Two 40 mm fans blow out of a network switch through this part, which must keep fingers off the blades and close the switch's metal shield. It is clamped flat between a thin earthing frame and the front moulding, inside a space of 79.9 x 39.1 mm. Measured from its middle, the ducts are 38.1 mm across at 20.2 mm left and right, and the blades run 3.4 mm behind it. Screws of 2.9 mm pass at (±4.2, ±16) and (±36.2, ±16) mm, except upper left, where a 1.9 mm light pipe goes through. No opening may exceed 4 mm, the surface must keep good electrical contact for five years in 60 °C air, and resistance to the air should be as low as possible. We need 60,000 a year.

Open area decides this part. With the same 0.6 mm web, round 3 mm holes would leave 63% open; hexagons leave (3/3.6)² = 69%. They measure 3 mm across flats and 3.5 mm over the corners, inside the 4 mm limit.

The sheet is 0.5 mm DC01 steel, punched in a progressive die. The web is wider than the sheet is thick, so the punches have enough metal between them. Nickel goes on after punching, so the cut edges are covered as well as the contact faces.

There are 202 vents. I leave out those within 4.4 mm of a screw position, so each screw clamps on a solid land and the earthing frame has metal to press on. All eight corner holes are 3.4 mm, including the light pipe's. The outline is 79.6 x 38.8 mm with 3 mm corners, just inside the space given.

The model, in CadQuery:

```python
"""Grille."""

from math import cos, hypot, radians
import cadquery as cq

FAN_PITCH = 40.4
HOLE_PITCH = 32
FAN_X = (-FAN_PITCH / 2, FAN_PITCH / 2)
CORNERS = [(x + a * HOLE_PITCH / 2, b * HOLE_PITCH / 2) for x in FAN_X for a in (-1, 1) for b in (1, -1)]
CLEAR_D = 3.4
GRILLE_W, GRILLE_H, GRILLE_R, GRILLE_T = 79.6, 38.8, 3, 0.5
HEX_AF, HEX_PITCH, HEX_COLUMNS, HEX_ROWS = 3, 3.6, 24, 9


def hex_cells():
    """Column, half row and middle of each vent; the screws keep a land."""
    step = HEX_PITCH * cos(radians(30))
    cells = [(i, j, (i - (HEX_COLUMNS - 1) / 2) * step, j * HEX_PITCH / 2)
             for i in range(HEX_COLUMNS) for j in range(-HEX_ROWS, HEX_ROWS + 1) if (i + j) % 2 == 0]
    return [(i, j, x, y) for i, j, x, y in cells if all(hypot(x - a, y - b) > CLEAR_D + 1 for a, b in CORNERS)]


vent = cq.Workplane("XY").polygon(6, HEX_AF / cos(radians(30))).extrude(GRILLE_T).val()

grille = (
    cq.Workplane("XY")
    .rect(GRILLE_W, GRILLE_H)
    .extrude(GRILLE_T)
    .edges("|Z")
    .fillet(GRILLE_R)
    .pushPoints(CORNERS)
    .circle(CLEAR_D / 2)
    .cutBlind(GRILLE_T)
    .pushPoints([cell[2:] for cell in hex_cells()])
    .cutEach(lambda loc: vent.moved(loc))
)

result = grille
```
